We need a carrier for three electrical units on the left side of a driverless vehicle's frame. It should also brace the two posts it hangs on.

Heights are from the floor, lengths from the drive axle. The posts are 30 mm square, centred 120 mm ahead of and behind the axle, with their outer faces in one plane. Each has M5 threads at 215 and 390 mm.

All three units have bodies 110 mm long, and M4 fixing holes 128 mm apart in ears 40 mm high, centred on the axle:
- motor drive, 0.3 kg, on the inner side at 305 mm; it gives off heat;
- safety controller, 0.45 kg, body 96 mm high, outside at 276 mm;
- converter, 0.28 kg, body 56 mm high, outside at 364 mm.

A shelf ends below at 178 mm and a deck begins at 430 mm; cables need a way over the top. Indoor use, 100 a year.

Three units of about 1 kg together are no load for a plate, so thread length and stiffness set the thickness. At 5 mm an M4 thread has seven turns, and the units screw straight in without nuts, from either side.

I laser-cut it from 6061 aluminium, which also spreads the heat of the drive lying flat against it. It measures 270 × 205 mm: the full width over both posts, and from 200 to 405 mm high. That leaves 25 mm under the deck for cables.

Four 5.5 mm holes take the M5 screws. Fixed at all four corners, the flat sheet works as a shear panel and keeps the posts from leaning fore and aft.

The drive's holes at 305 mm fall just above the safety controller's fixing ears on the other face, so neither unit covers the other's threads. The corners are rounded to 6 mm.

The model, in FreeCAD:

```python
"""Left plate."""

import FreeCAD as App
import Part
from FreeCAD import Vector

POST = 30
POST_Y = 120
POST_FACE_Y = POST_Y + POST / 2
PLATE_T = 5  # thickness
SIDE_PLATE_Z, SIDE_SCREW_ZS = (200, 405), (215, 390)
UNITS = {
    "Motor drive": (110, 70, 28),
    "Safety controller": (110, 96, 38),
    "Converter": (110, 56, 28),
}
UNIT_EAR = 18
DRIVE_Z = 305
SAFETY_Z = 276
CONVERTER_Z = 364
CLEAR = {3: 3.4, 4: 4.5, 5: 5.5, 6: 6.6, 8: 9, 12: 13}


def unit_holes(name):
    return [(k * (UNITS[name][0] + UNIT_EAR) / 2, 0) for k in (1, -1)]


def upright_plate(half, heights, holes):
    """A plate between two posts; its y is the height above the floor. holes: places and their diameter."""
    plate = Part.makeBox(2 * half, heights[1] - heights[0], PLATE_T, Vector(-half, heights[0], 0))
    corners = [e for e in plate.Edges if e.BoundBox.ZLength > PLATE_T / 2]
    plate = plate.makeFillet(6, corners)
    drills = [Part.makeCylinder(d / 2, PLATE_T + 2, Vector(x, y, -1)) for places, d in holes for x, y in places]
    return plate.cut(drills)


def side_plate(*holes):
    fixing = [(k * POST_Y, z) for k in (1, -1) for z in SIDE_SCREW_ZS]
    return upright_plate(POST_FACE_Y, SIDE_PLATE_Z, [(fixing, CLEAR[5]), ([(x, DRIVE_Z) for x, _ in unit_holes("Motor drive")], 4), *holes])


result = side_plate(([(x, z) for name, z in (('Safety controller', SAFETY_Z), ('Converter', CONVERTER_Z)) for x, _ in unit_holes(name)], 4))
Part.show(result)
```
